- Job: carry the upper eye of the air cylinder that turns a glass lifter's beam. The cylinder swings a few degrees about this pin.
- Supports: two parallel plates, each 6.35 mm thick, with 134 mm between them and 20 mm bores in line.
- Cylinder eye: 60 mm wide, 20 mm bore, held midway between the plates by loose spacer rings.
- Load: 7.5 kN across the pin at the highest air pressure, in either direction.
- The pin goes in from outside, through one plate, after the post is welded, and must be removable.
- Indoors, 60 a year.

Bending over the wide gap decides this pin. Between the plates' middles it spans 140.4 mm, with the load spread over the 60 mm eye: 3,750 N x 55.2 mm / 774 mm³ = 267 MPa. S355 would leave a factor of only 1.3, so I use quenched and tempered 42CrMo4.

A plain 19.9 mm bar slides through plates, spacers and eye from either side. It is 146.7 mm long, flush with the plates' outer faces. Each end is tapped M8, 16 mm deep, for a screw and a large washer that bridges pin and plate. That holds it endways without a head or groove, and either screw comes out to free it. Turning, then tapping both ends, makes the whole piece.

CAD program (CadQuery, mm):

```python
"""Post pin."""

import cadquery as cq

T6 = 6.35
PIN_D = 19.9
POST_GAP = 134


def turning(*corners):
    """Revolves a half section of (diameter, z) corners about z."""
    return (
        cq.Workplane("XZ")
        .polyline([(d / 2, z) for d, z in corners])
        .close()
        .revolve(360, (0, 0, 0), (0, 1, 0))
    )


TAPPED_DEPTH = {6: (13, 18, 5), 8: (16, 22, 6.8)}  # thread, drilled depth, core
d = PIN_D
length = POST_GAP + 2 * T6
thread = 8

threaded, drilled, core = TAPPED_DEPTH[thread]
end = length / 2
half = [
    (d, end - 0.5),
    (d - 1, end),
    (thread, end),
    (thread, end - threaded),
    (core, end - threaded),
    (core, end - drilled),
    (0, end - drilled - 0.3 * core),
]
rod = turning(*half, *[(d, -z) for d, z in half[::-1]])

result = rod
```
